- Pressure tube of a robot's counterbalance cylinder. Distances run from the rear pivot's axis.
- Rear: a steel eye with a flat land at 50 mm and a spigot, Ø60.8, standing 6 mm proud of it.
- Front: a steel manifold with a socket, Ø76.4, from 556 to 568 mm.
- Inside, a piston with a 60 mm lip seal and guide rings sweeps from 88 to 553 mm. It goes in from the front.
- Oil stands ahead of the piston at up to 230 bar; a disc bursts at 300. Behind the piston is air, which needs a breather with an M10 × 1 thread, 6 long.
- The tube also carries the cylinder's pull, 36 kN, for the life of the arm. Both ends must never leak or loosen.
- 300 a year.

Both neighbours are steel and never part from the tube, so it is welded at each end and made of weldable S355. I start from cylinder tube, 76 outside and 60 inside, and turn only its ends. At 230 bar the inner surface sees 23 × (38² + 30²) / (38² - 30²) = 99 MPa, and 129 when the disc bursts. The 36 kN pull adds little.

The rear end has a 5 mm bevel for a full weld. Its bore is opened to 61 for the first 30 mm and tapers back to 60 at 82 mm. It fits the spigot there, and the piston, which stops at 88, never touches metal drawn in by the weld.

At the front the bore flares by 1.6 all round over the last 6 mm, so the seal enters uncut. The M10 × 1 vent lies at 70 mm, always behind the piston. The bore is honed after the manifold is welded on.

CAD program (OpenSCAD, mm):

```openscad
// Barrel.

$fn = 192;

BARREL_OD = 76;
BARREL_ID = 60;
BARREL_FROM = 50;
BARREL_TO = 568;
BARREL_RELIEF_R = BARREL_ID / 2 + 0.5;

VENT_THREAD = 10;
VENT_DEPTH = 11;

eps = 0.1;

// (radius, z) points, up the outside and back down the inside
BARREL_OUTSIDE = [
    [BARREL_OD / 2 - 5, BARREL_FROM],
    [BARREL_OD / 2, BARREL_FROM + 5],
    [BARREL_OD / 2, BARREL_TO - 1],
    [BARREL_OD / 2 - 1, BARREL_TO]
];
BARREL_INSIDE = [
    [BARREL_ID / 2 + 1.6, BARREL_TO],
    [BARREL_ID / 2, BARREL_TO - 6],
    [BARREL_ID / 2, BARREL_FROM + 32],
    [BARREL_RELIEF_R, BARREL_FROM + 30],
    [BARREL_RELIEF_R, BARREL_FROM]
];

module barrel_blank() {
    rotate_extrude()
        polygon(concat(BARREL_OUTSIDE, BARREL_INSIDE));
}

// Radial hole through the -X wall, at its thread's diameter
module vent() {
    translate([-BARREL_OD / 2, 0, BARREL_FROM + 20])
        rotate([0, -90, 0])
            translate([0, 0, -VENT_DEPTH])
                cylinder(d = VENT_THREAD, h = VENT_DEPTH + eps);
}

difference() {
    barrel_blank();
    vent();
}
```
